- Presses the folded-back screens of two cables onto a bare steel shelf, which earths them.
- Datum: the screw's axis at the shelf's top.
- Cables: 5.5 to 7.5 mm across, running front to rear, centres 8.5 mm to each side.
- Screw: M3 thumb screw into the shelf, finger-tight. It bears on the part with a neck 5.5 mm across and 5 mm long, below a 7 mm head that fingers must reach.
- The next clamp's axis is 34 mm away; a cover wall stands 6.8 mm behind the axis.
- Dry rooms. Twelve in each panel, 600,000 a year.

One strap over both cables needs one screw instead of two. It is stamped from 1.5 mm DC01 steel in a progressive die and zinc plated, so that it conducts and does not rust.

Each arch has an inside radius of 3.8 mm, just over that of the largest cable. With the middle down on the shelf the crowns stand 4.8 mm high, so the smallest cable is still squeezed by 0.7 mm.

The arches are centred 9.3 mm out, not 8.5. This keeps the middle flat to 3.3 mm from the axis, and the neck needs 2.75 mm. At 8.5 mm the flat would end at 2.5 mm and the neck would ride on the bends.

The arches' tops reach 6.3 mm, 0.2 mm below the screw's head. The strap is 12 mm wide, which leaves 0.8 mm to the cover wall. Overall it is 28.6 mm long and clears the next clamp by 5.4 mm.

CAD program (FreeCAD, mm):

```python
"""Clamp."""

from math import cos, radians, sin, tan
import FreeCAD as App
import Part
from FreeCAD import Vector

M3_CLEAR = 3.4
CLAMP_T = 1.5
CLAMP_R = 0.8
CLAMP_W = 12.0
ARCH_X, ARCH_R, CROWN_Z, ARCH_ANGLE = 9.3, 3.8, 4.8, 70.0
TOE_ARM = ARCH_R + CLAMP_T / 2
TOE = (ARCH_X - TOE_ARM * sin(radians(ARCH_ANGLE)), CROWN_Z - ARCH_R + TOE_ARM * cos(radians(ARCH_ANGLE)))
LAND_X = TOE[0] - (TOE[1] - CLAMP_T / 2) / tan(radians(ARCH_ANGLE))

mid = CLAMP_T / 2
BEND_X = LAND_X - (CLAMP_R + mid) * tan(radians(ARCH_ANGLE / 2))


def bend(r, angle):
    """Point on the bend between land and arch, angle from straight down."""
    a = radians(angle)
    return Vector(BEND_X + r * sin(a), -CLAMP_W / 2, CLAMP_T + CLAMP_R - r * cos(a))


def arch(r, angle):
    """Point on the arch, angle from the crown."""
    a = radians(angle)
    return Vector(ARCH_X + r * sin(a), -CLAMP_W / 2, CROWN_Z - ARCH_R + r * cos(a))


bend_out = CLAMP_R + CLAMP_T
arch_out = ARCH_R + CLAMP_T

bottom = Vector(0, -CLAMP_W / 2, 0)
top = Vector(0, -CLAMP_W / 2, CLAMP_T)

profile = Part.Wire([
    Part.LineSegment(bottom, bend(bend_out, 0)).toShape(),
    Part.Arc(bend(bend_out, 0), bend(bend_out, ARCH_ANGLE / 2), bend(bend_out, ARCH_ANGLE)).toShape(),
    Part.LineSegment(bend(bend_out, ARCH_ANGLE), arch(ARCH_R, -ARCH_ANGLE)).toShape(),
    Part.Arc(arch(ARCH_R, -ARCH_ANGLE), arch(ARCH_R, 0), arch(ARCH_R, ARCH_ANGLE)).toShape(),
    Part.LineSegment(arch(ARCH_R, ARCH_ANGLE), arch(arch_out, ARCH_ANGLE)).toShape(),
    Part.Arc(arch(arch_out, ARCH_ANGLE), arch(arch_out, 0), arch(arch_out, -ARCH_ANGLE)).toShape(),
    Part.LineSegment(arch(arch_out, -ARCH_ANGLE), bend(CLAMP_R, ARCH_ANGLE)).toShape(),
    Part.Arc(bend(CLAMP_R, ARCH_ANGLE), bend(CLAMP_R, ARCH_ANGLE / 2), bend(CLAMP_R, 0)).toShape(),
    Part.LineSegment(bend(CLAMP_R, 0), top).toShape(),
    Part.LineSegment(top, bottom).toShape(),
])

half = Part.Face(profile).extrude(Vector(0, CLAMP_W, 0))
strip = half.fuse(half.mirror(Vector(0, 0, 0), Vector(1, 0, 0))).removeSplitter()
hole = Part.makeCylinder(M3_CLEAR / 2, 2 * CLAMP_T, Vector(0, 0, -CLAMP_T / 2))

result = strip.cut(hole)
Part.show(result)
```
